Design the blade of a two-bladed lifting rotor that turns clockwise seen from above, on a farm drone that needs 160,000 such blades a year. Each blade swings on a steel sleeve, 13.8 mm across and 20 mm long, 50 mm from the rotor's axis. It lies between two washers, 40 mm across and 1 mm thick. For packing it swings 95° each way until it meets 12 mm posts, which stand 26 mm inboard of the pivot and 22 mm to either side. The next rotor's axis is 1,648 mm away. A blade lifts 107 N in hover at 1,560 rpm, and 215 N at about 2,200 rpm if the other rotor on its arm fails, in rain and fertiliser dust.

Half the spacing to the next rotor is 824 mm. I end the blade 737 mm from its pivot, or 787 mm from the axis, which leaves room between the tips. It is moulded in PA6-GF30, and the parting follows the twist through both edges.

The pitch falls from 18° near the root to 7.5° at the tip, where the air meets the blade faster. Measured along the pitch, the chord shrinks from 96 to 38 mm, and the thickness square to it from 6.1 to 3 mm.

The root is 18 mm thick to fill the space between the washers. Ring grooves in both faces and five slots under the neck keep such thick nylon from sinking. At 2,200 rpm a blade of about 0.3 kg pulls 0.3 × 0.35 × 230² = 5.6 kN. On some 210 mm² of slotted neck that is about 27 MPa. Lift bends the neck as well, so its fatigue life has to be tested.

The model, in CadQuery:

```python
"""Blade CW."""

import math
import cadquery as cq


def polar(r, degrees):
    return r * math.cos(math.radians(degrees)), r * math.sin(math.radians(degrees))


def slope(degrees):
    return math.tan(math.radians(degrees))


BOTH = (1, -1)
DRAFT = 1
HAND = -1
ROTOR_D, PIVOT_R = 1575, 50
ROOT_T = 18
ROOT_D = 42
SLEEVE_D = 14
FLUTES = [(56, -17, -1), (18, -10.5, 1.8), (20.4, -3.5, 2.4), (20.4, 3.5, 3.4), (18, 10.5, 3.6)]  # under the neck: start, middle, floor
BLADE_ROWS = [  # from the pivot, leading edge, trailing edge, thickness, pitch, rise, 0 bar to 1 aerofoil
    (14, 15, -15, 13, 0, 0, 0), (28, 17.5, -17.5, 13, 0, 0, 0), (42, 18, -18, 12, 2, 0.5, 0.1), (58, 19, -22, 10, 8, 0.4, 0.4),
    (76, 21, -35, 7.6, 14, 0, 0.8), (96, 23, -53, 6.6, 17, 0, 1), (118, 24, -65, 6.4, 18, -1, 1), (145, 25, -66, 6.4, 18, -1.5, 1),
    (185, 25, -63, 6.3, 17, -1.5, 1), (245, 24, -59, 6.2, 15.5, -1, 1), (320, 23, -54, 6, 14, -1, 1), (400, 22, -49, 5.6, 12.5, -0.5, 1),
    (480, 20, -44, 5.2, 11, 0, 1), (560, 18, -39, 4.6, 10, 0, 1), (630, 16, -35, 4, 9, 0, 1), (690, 14, -31, 3.5, 8, 0, 1), (ROTOR_D // 2 - PIVOT_R, 9, -29, 3, 7.5, 0, 1)]


def spin(corners):
    """Revolves a profile of (r, z) about the pivot axis."""
    return cq.Workplane("XZ").polyline([(-r, z) for r, z in corners]).close().revolve(360, (0, 0, 0), (0, 1, 0))


def blade_section(row, hand):
    x, lead, trail, thick, pitch, rise, foil = row
    points = []
    for k in range(20):
        c, s = polar(1, 180 + 18 * k)
        across = c * (lead - trail) / 2
        half = thick / 2 * s * (1 + 0.45 * foil * c) / (1 + 0.09 * foil)
        points.append(cq.Vector(x, hand * (across + (lead + trail) / 2), rise + across * slope(pitch) + half + 0.25 * thick * foil * s * s))
    return cq.Wire.assembleEdges([cq.Edge.makeSpline(points, periodic=True, parameters=list(range(21)))])


def root():
    """The round root, its rim crowned to a radius of 100."""
    r, h = ROOT_D / 2, ROOT_T / 2
    lean = math.atan(0.3 / h)
    reach = 100 * math.tan(lean)
    x, z = r - reach * math.sin(lean), reach * math.cos(lean)
    crown = r - 100 / math.cos(lean) + 100
    return (
        cq.Workplane("XZ")
        .moveTo(0, -h)
        .lineTo(0.3 - r, -h)
        .lineTo(-x, -z)
        .threePointArc((-crown, 0), (-x, z))
        .lineTo(0.3 - r, h)
        .lineTo(0, h)
        .close()
        .revolve(360, (0, 0, 0), (0, 1, 0))
        .faces("|Z")
        .edges("%CIRCLE")
        .fillet(1.5)
    )


def blade(hand):
    h = ROOT_T / 2
    body = cq.Workplane(obj=cq.Solid.makeLoft([blade_section(row, hand) for row in BLADE_ROWS]))
    body = body.union(root())

    mouth = SLEEVE_D / 2 + h * slope(0.5)
    body = body.cut(spin([(0, -h), (mouth, -h), (SLEEVE_D / 2, 0), (mouth, h), (0, h)]))
    for s in BOTH:
        body = body.cut(spin([(10.5, s * h), (10.7, s * 2.4), (17.3, s * 2.4), (17.5, s * h)]))  # coring

    for x, y, floor in FLUTES:
        flute = (
            cq.Workplane("XY", origin=((x + 92) / 2, hand * y, -h))
            .placeSketch(cq.Sketch().rect(92 - x, 3.6).vertices().fillet(1.7))
            .extrude(floor + h, taper=DRAFT)
        )
        body = body.cut(flute)
    return body


result = blade(HAND)
```
